Two of these arms join the pivots of a stone lifter to its handlebar, so 600 are needed a year. At the lower end a steel spigot enters the arm, at the upper end an aluminium one; both are 21.7 mm in diameter and 82 mm long, are bonded in, and have a 5 mm cross-hole 72 mm from the shoulder, and the lower one has a 1 mm fillet at its root. The handlebar's axis lies 590 mm from the lower shoulder and 65 mm beyond the upper one. A clamp with a 34.2 mm round bore grips the top 40 mm, and a control lead is held along the arm by two push-in clips for 5 mm holes in walls of up to 6 mm. One arm may have to take a 200 N push on the bar, square to the arm, in outdoor use.

Between the shoulders the arm is 590 − 65 = 525 mm long. I saw it from a ribbed extrusion in 6063-T6 and anodise it. The 22 mm bore leaves 0.3 mm for the spigots' adhesive. Four ribs, 12 mm wide, bring the outside to 34 mm for the clamp, while the wall between them stays at 2.5 mm to save mass.

Four 5 mm cross-holes run through a pair of ribs, where the metal is 6 mm thick. The outer two pin the spigots and the inner two take the clips. They are spaced 127 mm apart and start 72 mm from either end, so both arms are drilled alike.

The weakest place beyond the lower spigot is the hole at 199 mm. There 200 N × 391 mm = 78 N·m meets a section modulus of about 1,350 mm³, which gives 58 MPa. A small countersink at the lower end clears the spigot's fillet.

The model, in CadQuery:

```python
"""Arm."""

import math

import cadquery as cq

ARM_PIN = 72
PLUG_FILLET = 1
ARM_D, ARM_CORE, RIB_W, ARM_L, ARM_PITCH = 34, 27, 12, 525, 127
ARM_BORE = 22
ARM_HOLES = [ARM_PIN + k * ARM_PITCH for k in range(4)]


def arm_body():
    """Round core with four ribs."""
    r, y = ARM_D / 2, RIB_W / 2
    x = math.sqrt(r**2 - y**2)
    ribs = (
        cq.Workplane("XY")
        .moveTo(-x, -y)
        .lineTo(x, -y)
        .threePointArc((r, 0), (x, y))
        .lineTo(-x, y)
        .threePointArc((-r, 0), (-x, -y))
        .close()
        .extrude(ARM_L)
    )
    return (
        cq.Workplane("XY")
        .circle(ARM_CORE / 2)
        .extrude(ARM_L)
        .union(ribs)
        .union(ribs.rotate((0, 0, 0), (0, 0, 1), 90))
        .edges("|Z")
        .fillet(0.8)
    )


arm = (
    arm_body()
    .faces("<Z")
    .workplane(origin=(0, 0, 0))
    .cskHole(ARM_BORE, ARM_BORE + 2 * PLUG_FILLET, 90)  # clears the plug's fillet
)
pin_holes = (
    cq.Workplane("YZ")
    .pushPoints([(0, z) for z in ARM_HOLES])
    .circle(2.5)
    .extrude(ARM_D, both=True)
)

result = arm.cut(pin_holes)
```
